- Three per gripper, 1,200 a year: each passes thrust from a sliding head to the tail of a swinging jaw.
- Pin centres, as radius from the gripper's axis and height from the head's pin: head pin 9.44 and 0; jaw pin 18.26 and 1.79 when closed, 17.04 and 4.82 when open.
- Both pins are hardened dowels, 4.767 mm in diameter, fixed in their forks. The link turns on them.
- Both forks are 4.25 mm wide, with floors 4.15 mm from the pin centres. The link is slid in from the rear.
- Thrust: 390 N in an even grip, up to 660 N if one jaw takes the load. Opening reverses it with 15% more force, up to 760 N, as the air then acts on the whole piston.
- Lubrication: grease at assembly.

Both pairs of pin positions give the same spacing, 9.0 mm. A flat link with two eyes does the job, cut from 4 mm ground stock so that its faces need no machining. It has 0.25 mm of side play in the forks.

The eyes turn under load, so the steel is O1, drilled, hardened and then ground in the eyes to 0.02 mm over the dowels. With 3.7 mm of full bore the worst pressure, on opening, is 760 / (4.77 × 3.7) = 43 MPa; an even grip gives 22 MPa.

The outline is 7.8 mm wide with round ends, 0.25 mm clear of the fork floors at every angle. It leaves 1.5 mm beside each hole. The thrust runs straight from pin to pin through 7.8 × 4 mm of steel, where 660 N gives about 21 MPa. The opening pull is carried by the steel beside an eye, where 760 / (2 × 1.5 × 4) = 63 MPa, which hardened O1 bears easily. Tumbling rounds the outer edges, which helps the link into its forks.

The model, in build123d:

```python
"""Toggle link, lying flat. The origin is the head pin's centre at mid-thickness; the jaw pin lies along +x."""

from build123d import *

EDGE = 0.3  # edge breaks and lead-ins
PIN_D = 4.767
RUN = 0.02
LINK_L = 9.0
LINK_W, LINK_T = 7.8, 4.0


def half_section(points):
    """The half section through (radius, z) points, to be revolved about z."""
    with BuildSketch(Plane.XZ) as section:
        with BuildLine():
            Polyline(*points, close=True)
        make_face()
    return section.sketch


def through(d, length, mouths=(EDGE, EDGE)):
    """The room of a through hole from z = 0 down, chamfered at its upper and lower mouth."""
    upper, lower = mouths
    points = [(0, 0), (d / 2 + upper, 0), (d / 2, -upper), (d / 2, lower - length), (d / 2 + lower, -length), (0, -length)]
    with BuildPart() as room:
        revolve(half_section(list(dict.fromkeys(points))), Axis.Z)
    return room.part


def link_outline():
    with BuildSketch() as outline:
        with Locations((LINK_L / 2, 0)):
            SlotCenterToCenter(LINK_L, LINK_W)
    return outline.sketch


with BuildPart() as link:
    extrude(link_outline(), LINK_T / 2, both=True)
    # tumbling rounds the edges, which leads it into the forks
    fillet(link.edges().filter_by(Plane.XY), EDGE)
    with Locations((0, 0, LINK_T / 2), (LINK_L, 0, LINK_T / 2)):
        add(through(PIN_D + RUN, LINK_T, (EDGE, 0)), mode=Mode.SUBTRACT)

result = link.part
```
